At the rear of a robot joint's motor shaft we need a carrier for two things: the magnet ring that reads the motor's angle, and the outer ring of a small ball bearing, 25 × 32 × 4, that supports a slow cable tube inside.

Datum is the brake's rear face, minus to the rear. The shaft is 28 across and ends at −4.2. The brake has a 33 hole; inside it, at +8.5, lies the friction disc's hub, which this part must keep from sliding back.

The bearing sits from −8.6 to −4.6. The magnet ring, 41 × 56 × 1.4, faces rearward with its back at −12.3. Inside it turns a second hub, 35.2 across, reaching forward to the bearing; its M2.5 set screw at −10.6 must stay reachable from the side.

Motor leads pass 29 from the axis. Up to 2,830 rpm, with no torque but its own inertia. It must come off for repair. Ten per robot, 600 a year.

The hub has to run true and be light, as it turns with the motor. It is turned from 6061 in two chuckings.

A sleeve 31 mm across reaches through the brake's hole with 1 mm to spare all round, up to the friction disc's hub. With 12.7 mm of bore on the shaft, it sits square. One M2.5 set screw in a thick-walled part, 38 mm across, behind the brake holds it, which is enough without torque and lets it come off.

Behind the shaft's end the hub opens in steps: a 32 mm seat for the bearing, then a 41 mm room where the second hub turns with 2.9 mm of clearance.

The magnet ring bonds to a face at −12.3. A rim 0.6 thick and 0.8 high centres it with 0.03 of play. The rim's outside is 57.2 mm, 0.4 inside the leads' path. A 2 mm hole through the flange lets a key reach the inner set screw.

CAD program (FreeCAD, mm):

```python
"""Large motor hub. Carries the motor's encoder ring and the rear bearing of the cable tube."""

import math
import FreeCAD as App
import Part
from FreeCAD import Vector

SLIP = 0.03

end_d = 28
tube_bearing = (25, 32, 4)  # bore, outside, width, as is the next
fast_ring = (41, 56, 1.4)
brake_h = 13

BRAKE_ROOM = (-1.8, -4.7)
HUB_FRONT, SHAFT_TAIL, TUBE_BEARING_Z, RING_SEAT, SET_SCREW_Z, SET_SCREW = -0.4, -4.2, -8.6, -12.3, (-2.3, -10.6), (2.5, 4)  # behind the brake
RING_RIM_T, RING_RIM_H = 0.6, 0.8  # the turned rim that centres an encoder ring on its hub
SET_ANGLE = 135


def radial_hole(size, depth, radius, angle, z):
    """A hole drilled towards the axis from the given radius, begun 1 mm outside the metal."""
    a = math.radians(angle)
    out = Vector(math.cos(a), math.sin(a), 0)
    return Part.makeCylinder(size / 2, depth + 1, out * (radius + 1) + Vector(0, 0, z), out * -1)


def broken(profile):
    """A profile of (r, z) or (r, z, chamfer) with its chamfers drawn."""
    points = []
    for before, here, after in zip(profile[-1:] + profile[:-1], profile, profile[1:] + profile[:1]):
        for other in (before, after) if len(here) > 2 else ():
            share = here[2] / math.dist(here[:2], other[:2])
            points.append((here[0] + (other[0] - here[0]) * share, here[1] + (other[1] - here[1]) * share))
        if len(here) == 2:
            points.append(here)
    return points


def turn(profile):
    points = [Vector(r, 0, z) for r, z in broken(profile)]
    face = Part.Face(Part.makePolygon(points + points[:1]))
    return face.revolve(Vector(0, 0, 0), Vector(0, 0, 1), 360)


def hub_rim(ring):
    return ring[1] / 2 + RING_RIM_T


def ring_seat(ring):
    """The rim round an encoder ring, from its outside to the ring's seat."""
    inside = (ring[1] + SLIP) / 2
    return [(hub_rim(ring), RING_SEAT - RING_RIM_H, 0.1), (inside, RING_SEAT - RING_RIM_H, 0.1), (inside, RING_SEAT)]


def motor_hub_profile():
    bore, seat, rim, room = end_d / 2, (tube_bearing[1] + 0.02) / 2, hub_rim(fast_ring), fast_ring[0] / 2
    nose, floor = brake_h + BRAKE_ROOM[1] + 0.2, TUBE_BEARING_Z + tube_bearing[2]
    return [(bore, nose, 0.3), (bore + 1.5, nose, 0.3), (bore + 1.5, HUB_FRONT), (bore + 5, HUB_FRONT, 0.2), (bore + 5, TUBE_BEARING_Z + 2.5), (rim, TUBE_BEARING_Z + 2.5, 0.3),
            *ring_seat(fast_ring), (room, RING_SEAT, 0.2), (room, TUBE_BEARING_Z + 0.3), (seat, TUBE_BEARING_Z + 0.3, 0.3), (seat, floor), (bore + 0.8, floor), (bore + 0.8, SHAFT_TAIL), (bore, SHAFT_TAIL)]


def motor_hub_holes():
    """Its own set screw, and a hole for the key of the output hub's."""
    rim = hub_rim(fast_ring)
    return [radial_hole(SET_SCREW[0], 5.2, end_d / 2 + 5, SET_ANGLE, SET_SCREW_Z[0]),
            radial_hole(2, rim - fast_ring[0] / 2 + 0.2, rim, SET_ANGLE, SET_SCREW_Z[1])]


result = turn(motor_hub_profile())
for hole in motor_hub_holes():
    result = result.cut(hole)

Part.show(result)
```
